- Presses on the smooth back of a toothed belt to keep it tight, in the drive of a small robot.
- The belt is 6 mm wide and runs at 0.6 m/s, in both directions.
- The roller turns on a fixed steel journal, 4.9 mm across, between a shoulder and a clip 7.4 mm apart.
- Belt pull loads it with up to about 32 N.
- A flanged pulley 27.5 mm along the belt keeps the belt in line. Its flanges limit the roller to 29 mm across.
- No lubrication; runs of six minutes.
- Two a year.

With no oil and a light load, the roller can be its own bearing. Acetal slides well on steel: 32 N on a journal 4.9 mm across and 7 mm long is only 0.9 MPa. For two pieces a year it is turned from bar.

The bore is 5 mm, which leaves 0.1 mm of play on the journal. The length of 7 mm leaves 0.4 mm between shoulder and clip, and is 1 mm more than the belt's width. The outside is a plain cylinder of 20 mm, well clear of the neighbouring flanges. It needs no flanges of its own, because the pulley beside it guides the belt. Chamfers of 0.4 mm keep sharp edges off the belt and ease the roller onto its journal.

The part in build123d (millimetres):

```python
"""Idler roller."""

from build123d import *

BORE = 6
EDGE = 0.4
IDLER_D = 20
IDLER_L = 7
IDLER_BORE = 5
ON_BASE = (Align.CENTER, Align.CENTER, Align.MIN)


def half_section(*points):
    """The section of a round piece, from (radius, z) corners."""
    with BuildSketch(Plane.XZ) as section:
        with BuildLine():
            Polyline(*points, close=True)
        make_face()
    return section.sketch


def bore_section(length, bore=BORE):
    """A reamed bore from z = 0 with a lead-in at both ends."""
    r = bore / 2
    return half_section((0, 0), (r + EDGE, 0), (r, EDGE), (r, length - EDGE), (r + EDGE, length), (0, length))


with BuildPart() as roller:
    Cylinder(IDLER_D / 2, IDLER_L, align=ON_BASE)
    chamfer(roller.edges().filter_by(GeomType.CIRCLE), EDGE)
    revolve(bore_section(IDLER_L, IDLER_BORE), Axis.Z, mode=Mode.SUBTRACT)

result = roller.part
```
